Shaft for an outer-rotor drone motor, which is used both upright and upside down.

Heights are from the motor's mounting face:
- Two 12 x 24 x 6 bearings sit in the fixed base at 1 to 7 mm and 24 to 30 mm, with the base's shoulders between them.
- The rotating bell has a 12.47 mm bore, from 30.5 to 38 mm.
- A shim ring fills the 0.5 mm between the upper bearing's inner ring and the bell; it is picked in steps of 0.1 mm to take up the end play.
- The propeller's hub lies on the bell at 38 mm, is 11 mm thick and has a 15.1 mm bore to be centred.
- Propeller thrust is 73 N, away from the base or toward it.
- Driving torque goes from bell to propeller by screws and bypasses the shaft.
- 3,250 rpm, in open air with dew and spray mist.
- No assembly force may pass through the bearing balls.
- Nothing may reach lower than -5 mm.
- Keep it light: a machine carries eight. 800 a year.

Assembly decides the diameters. The seat for the bell is 12.5 mm, a 0.03 mm press. The journal below is 11.98 mm, so it passes the bell's bore untouched and then slides into both bearings by hand. The press is done before the bearings are anywhere near. Once the shim has been tried dry, a light retaining compound fixes the inner rings to the journal; left 0.02 mm loose, they would creep round it and wear it.

A 15 mm head, 4 mm high, sits on the bell and centres the propeller. When thrust pulls away from the base, the head holds the bell and a circlip under the lower bearing holds the shaft. Its groove is 11.5 x 1.1 mm. When thrust pushes toward the base, the bell bears through the shim on the upper bearing's inner ring.

With no driving torque to carry, the shaft can be hollow. A 9 mm bore saves about 22 g, or 177 g over eight motors, and leaves 1.25 mm of wall at the groove.

Stainless 303 turns freely and needs no coating on its fits. Journal and seat are ground in one plunge, so they run true to each other.

The part in OpenSCAD (millimetres):

```openscad
// Motor shaft. Its head holds the bell down and centres the propeller; the circlip keeps the shaft from being pulled out of the bearings.

$fn = 96;

EDGE = 0.5;  // lead-in chamfers
TOWER_H = 30;
BEARING_BORE = 12;
JOURNAL_D = BEARING_BORE - 0.02;
BEARING_Z = 1;
SEAT_Z = 38;
SHAFT_SEAT_D = 12.5;  // the bell's seat is larger than the journal, which passes its bore untouched
SHAFT_STEP_Z = [31, 32];
SHAFT_END = -1.5;
SHAFT_BORE = 9;
SHAFT_HEAD_D = 15;
SHAFT_HEAD_H = 4;
GROOVE_D = 11.5;
GROOVE_W = 1.1;

r = JOURNAL_D / 2;
seat = SHAFT_SEAT_D / 2;
head = SHAFT_HEAD_D / 2;
top = SEAT_Z + SHAFT_HEAD_H;
groove = BEARING_Z;

rotate_extrude()
    polygon([
        [SHAFT_BORE / 2, SHAFT_END],
        [r - EDGE, SHAFT_END],
        [r, SHAFT_END + EDGE],
        [r, groove - GROOVE_W],
        [GROOVE_D / 2, groove - GROOVE_W],
        [GROOVE_D / 2, groove],
        [r, groove],
        [r, SHAFT_STEP_Z[0]],
        [seat, SHAFT_STEP_Z[1]],
        [seat, SEAT_Z],
        [head, SEAT_Z],
        [head, top - EDGE],
        [head - EDGE, top],
        [SHAFT_BORE / 2, top]
    ]);
```
